The union tail is the part of a gas meter's probe that lands on the pipe's socket and sets the probe's depth and angle. The socket's seat is z = 0.

It meets these neighbours:
- the socket: a 13 mm bore, a flat seat 34 mm across with an O-ring groove between 15.6 and 21 mm, and a 4.2 mm hole 13.7 mm off the axis;
- a 4 x 14 mm pin, to be held firmly so that it reaches z = -9 in that hole;
- a captive nut, whose lip presses down at z = 7 and has a 28.5 mm bore; its thread leaves 34.4 mm clear;
- a sensor tube, 10 mm outside and 6 mm bore, welded on from below with its top at z = -4;
- a neck, 27 mm across with a 12 mm locating bore 3.5 mm deep, welded on at z = 15.

Six thin wires pass through. Gas at 16 bar lifts the probe with 555 N. 2,000 a year.

Everything that locates the probe is on this part, so I turn it from one piece of 316 bar, which also welds to the tube and neck.

The collar is 34 mm across and 7 mm thick. It passes inside the nut's thread and covers the O-ring groove with a plain flat face. Below it, a spigot of 12.9 mm, 12 mm long, centres the probe with 0.1 mm of play. The sensor tube enters the spigot by 8 mm in a 10.1 mm pocket, which leaves a 1.4 mm wall, or 0.9 mm at the chamfered end.

The pin's hole is 3.98 mm for a press fit and 5.7 mm deep. The pin goes in 5 mm, so 9 mm stands out, and 1.3 mm of collar remains above the hole.

A 27 mm shank rises to z = 15, with an 11.9 mm register, 3 mm long, that centres the neck for welding. A 6 mm bore carries the wires.

CAD program (CadQuery, mm):

```python
"""Union tail."""

import cadquery as cq

EDGE, PLAY = 0.5, 0.2
BRANCH_D = 13
SPIGOT_L = 12
COLLAR_D, COLLAR_T = 34, 7
PIN_D = 4
PIN_IN = 5
PIN_R = 13.7
PRESS, SLIP, PIN_SPARE = 0.02, 0.1, 0.7  # fits, and the room above the pin
SHANK_D, TAIL_H = 27, 15
REGISTER_D, REGISTER_L, WIRE_BORE = 12, 3, 6
STEM_D = 10
STEM_IN = 8


def turned(*points):
    """A half section (r, z) turned about Z."""
    return cq.Workplane("XZ").polyline(points).close().revolve(360, (0, 0, 0), (0, 1, 0))


spigot, register, stem = (BRANCH_D - SLIP) / 2, (REGISTER_D - SLIP) / 2, (STEM_D + SLIP) / 2
tail = turned((stem, -SPIGOT_L), (spigot - EDGE, -SPIGOT_L), (spigot, EDGE - SPIGOT_L),
              (spigot, 0), (COLLAR_D / 2, 0), (COLLAR_D / 2, COLLAR_T), (SHANK_D / 2, COLLAR_T),
              (SHANK_D / 2, TAIL_H - PLAY), (SHANK_D / 2 - PLAY, TAIL_H), (register, TAIL_H), (register, TAIL_H + REGISTER_L),
              (WIRE_BORE / 2, TAIL_H + REGISTER_L), (WIRE_BORE / 2, STEM_IN - SPIGOT_L), (stem, STEM_IN - SPIGOT_L))
pin_hole = cq.Workplane("XY").center(PIN_R, 0).circle((PIN_D - PRESS) / 2).extrude(PIN_IN + PIN_SPARE)

result = tail.cut(pin_hole)
```
